- Floor of an equipment cage under a spraying drone.
- Datum: centre plane x = 0, the cage's front edge y = 0, the side walls' lower edge z = 0.
- It fits between two walls, 196 apart and 210 long. Their M4 holes are at z = 13, y = 18, 84 and 192.
- Battery, 3.6 kg, 168 x 93, on a foam pad centred at y = 52. Its 25 mm strap passes down behind it at y = 100.5.
- Two pumps, 0.36 kg each, at (±48, 138): M4 screws on a 44 mm square, and 15 mm fittings from below at y = 127 and 149.
- Below hang nozzles with M6 studs at (±22, 198), and a flow meter on M3 screws at (±20.5, 60).
- With 3 g landings, 130 N in all.
- Fertiliser and water.
- 300 needed a year.

The floor spans 196 mm between the walls and needs upright edges to screw to them. A channel folded from one sheet gives both: 5052-H32, 2 mm thick, with 21 mm lips turned up at a 2 mm inner radius. It is tumbled and anodised against fertiliser.

With the load spread out, the bending moment is 130 N × 196 / 8 = 3,200 N mm. Across the middle, where the strap's slot takes 4 mm, the modulus is 206 × 2² / 6 = 137 mm³. That gives 23 MPa and a sag of little over 1 mm at 3 g.

All holes are cut flat before folding: 4.5 mm for the pumps and lips, 16 mm for the fittings, 6.6 mm for the nozzles, 3.4 mm for the flow meter, and a slot of 27 x 4 mm for the strap.

The model, in FreeCAD:

```python
"""Cage floor. A channel between the two walls.

Drawn in the drone's axes: the brief's y = 0 lies at y = 76 here, and its z = 0 at z = 370.
"""

import math
import FreeCAD as App
import Part
from FreeCAD import Vector

CAGE_HALF = 100
CAGE_LOW = 370
CAGE_T = 2
CAGE_R = 2
FLOOR_LIP, LIP_SCREWS = 21, ((94, 160, 268), 383)
CAGE_Y = (76, 286)
BATTERY = (168, 93, 135)
BATTERY_Y = 128
BAND_W = 25
PUMP_AT = (48, 214)
PUMP_SCREWS = (44, 44)
PUMP_PORT = 11
NOZZLE_SPREAD = 26
NOZZLE_Y = 274
NOZZLE_X = PUMP_AT[0] - NOZZLE_SPREAD
METER_Y, METER_SCREWS = 136, [(-20.5, 0, 0), (20.5, 0, 0)]
CLEAR = {3: 3.4, 4: 4.5, 5: 5.5, 6: 6.6}
UP = (0, 0, 1)
SIDES = (-1, 1)


def both(points):
    """The points and their images across the centre plane."""
    return [(s * p[0], *p[1:]) for p in points for s in SIDES]


def whole(half):
    """A closed outline from its right half."""
    return [*half, *((-x, y) for x, y in reversed(half) if x)]


def grid(size, at=(0, 0)):
    return [(at[0] + i * size[0] / 2, at[1] + j * size[1] / 2) for i in SIDES for j in SIDES]


def rods(points, way, d, length):
    """Round bosses that start at the points and run along way."""
    return [Part.makeCylinder(d / 2, length, Vector(*p), Vector(*way)) for p in points]


def block(xs, ys, zs):
    return Part.makeBox(xs[1] - xs[0], ys[1] - ys[0], zs[1] - zs[0], Vector(xs[0], ys[0], zs[0]))


def at_z(points, z):
    return [(p[0], p[1], z) for p in points]


CAGE_FLOOR = CAGE_LOW + CAGE_T
PUMPS, CAGE_NOZZLES = both([PUMP_AT]), both([(NOZZLE_X, NOZZLE_Y)])
BAND_SLOT_Y = BATTERY_Y + BATTERY[1] / 2 + 2
SENSOR_SCREWS = [(x, METER_Y + y) for x, y, _ in METER_SCREWS]
CAGE_HOLES = [(CLEAR[4], [p for at in PUMPS for p in grid(PUMP_SCREWS, at)]), (16, [(x, y + s * PUMP_PORT) for x, y in PUMPS for s in SIDES]),
              (CLEAR[6], CAGE_NOZZLES), (CLEAR[3], SENSOR_SCREWS)]
LIP_HOLES = [(y, LIP_SCREWS[1]) for y in LIP_SCREWS[0]]


def folded_sheet(line, outer, inner):
    """The cage's sheet along its whole length, from its section (x, z) and the outer and inner corners of its bends."""
    points = [Vector(x, CAGE_Y[0], z) for x, z in line]
    section = Part.Face(Part.makePolygon([*points, points[0]]))
    sheet = section.extrude(Vector(0, CAGE_Y[1] - CAGE_Y[0], 0))
    middle = sum(CAGE_Y) / 2
    for corner, r in ((outer, CAGE_R + CAGE_T), (inner, CAGE_R)):
        bends = [e for e in sheet.Edges
                 if math.dist((abs(e.CenterOfMass.x), e.CenterOfMass.y, e.CenterOfMass.z), (corner[0], middle, corner[1])) < 0.01]
        sheet = sheet.makeFillet(r, bends)
    return sheet


outer, inner, top = (CAGE_HALF - CAGE_T, CAGE_LOW), (CAGE_HALF - 2 * CAGE_T, CAGE_FLOOR), CAGE_LOW + FLOOR_LIP
half = [outer, (outer[0], top), (inner[0], top), inner]
floor = folded_sheet(whole(half), outer, inner)

cuts = []
for d, points in CAGE_HOLES:
    cuts += rods(at_z(points, CAGE_LOW), UP, d, CAGE_T)
cuts += rods([(-CAGE_HALF, *p) for p in LIP_HOLES], (1, 0, 0), CLEAR[4], 2 * CAGE_HALF)
cuts.append(block((-BAND_W / 2 - 1, BAND_W / 2 + 1), (BAND_SLOT_Y - 2, BAND_SLOT_Y + 2), (CAGE_LOW, CAGE_FLOOR)))

result = floor.cut(cuts).removeSplitter()
Part.show(result)
```
